- Moves a torch arm in and out of its sleeve when a small knob is turned.
- Heights are from the middle of the rack's width.
- Rack on the arm: module 1, 20°, 8 mm wide. Its reference line is 6.3 mm from the part's axis.
- Sleeve: an 8 mm bore from −14 to −5 mm, then a 15 mm bore open to the top. The part goes in from there.
- A bush with an 8 mm bore is then pressed into the 15 mm bore, from 5 to 16 mm.
- Knob: 8 mm blind bore from 16.2 to 35.2 mm, with an M4 set screw at 20.2 mm.
- Hand torque up to 1.5 N m. Dust and spatter, no regular grease.
- Travel about 230 mm; a few turns should cover it.
- Quantity 300 a year.

The pinion has to pass through a 15 mm bore. Twelve teeth of module 1 make a tip diameter of 14.6 mm. One turn moves the arm 37.7 mm, so the whole travel takes about six turns.

Twelve plain teeth would be undercut at the root. A profile shift of 0.3 avoids that and suits the rack's distance of 6.3 mm.

Teeth and shaft are one piece of C45, so nothing can slip between them. The teeth are 9.6 mm wide, a little more than the rack. They lie between the bore's floor and the bush with 0.4 mm of play, which keeps the pinion captive. At 1.5 N m the tooth force is 1.5 / 0.006 = 250 N, about 100 MPa at the root.

The shaft is 7.95 mm and runs in both bores. A flat 6 mm long lies under the knob's set screw, so the knob can't turn on the shaft. Zinc plating keeps off rust.

The part in CadQuery (millimetres):

```python
"""Feed pinion."""

from math import acos, cos, degrees, pi, radians, sin, tan
import cadquery as cq

RUN_PLAY = 0.05
RACK_M = 1
FEED_TEETH, FEED_SHIFT, FEED_BACKLASH, FEED_W, FEED_SHAFT_D, FEED_FLAT, FEED_FLAT_W = 12, 0.3, 0.08, 9.6, 8, 1, 6
FEED_BOSS_FROM = -14
KNOB_AT, KNOB_SCREW_AT, FEED_SHAFT_END = 16.2, 4, 34


def polar(r, angle):
    return r * cos(radians(angle)), r * sin(radians(angle))


def gear_outline(plane, module, teeth, backlash, shift=0):
    """20 degree involute teeth, the first on +x."""
    pitch_r = module * teeth / 2
    base_r, root_r, tip_r = pitch_r * cos(radians(20)), pitch_r + module * (shift - 1.25), pitch_r + module * (shift + 1)
    thick = module * (pi / 2 + 2 * shift * tan(radians(20))) - backlash

    def half(r):
        a = acos(min(base_r / r, 1))
        return degrees(thick / 2 / pitch_r + tan(radians(20)) - radians(20) - tan(a) + a)

    foot_r = max(base_r, root_r)
    mid_r = (foot_r + tip_r) / 2
    step = 360 / teeth
    outline = cq.Workplane(plane).moveTo(*polar(root_r, -half(root_r)))
    for k in range(teeth):
        a = k * step
        if foot_r > root_r:
            outline = outline.lineTo(*polar(foot_r, a - half(foot_r)))
        outline = (
            outline
            .threePointArc(polar(mid_r, a - half(mid_r)), polar(tip_r, a - half(tip_r)))
            .threePointArc(polar(tip_r, a), polar(tip_r, a + half(tip_r)))
            .threePointArc(polar(mid_r, a + half(mid_r)), polar(foot_r, a + half(foot_r)))
        )
        if foot_r > root_r:
            outline = outline.lineTo(*polar(root_r, a + half(root_r)))
        outline = outline.threePointArc(polar(root_r, a + step / 2), polar(root_r, a + step - half(root_r)))
    return outline.close()


shaft = (
    cq.Workplane("XY", origin=(0, 0, FEED_BOSS_FROM - 1))
    .circle((FEED_SHAFT_D - RUN_PLAY) / 2)
    .extrude(FEED_SHAFT_END - (FEED_BOSS_FROM - 1))
    .faces("<Z or >Z")
    .edges()
    .chamfer(0.5)
)
gear = gear_outline("XY", RACK_M, FEED_TEETH, FEED_BACKLASH, FEED_SHIFT).extrude(FEED_W / 2, both=True)
flat = (
    cq.Workplane("XY")
    .box(FEED_FLAT, FEED_SHAFT_D, FEED_FLAT_W)
    .translate((FEED_SHAFT_D / 2 - FEED_FLAT / 2, 0, KNOB_AT + KNOB_SCREW_AT))
)  # for the set screw

result = shaft.union(gear).cut(flat)
```
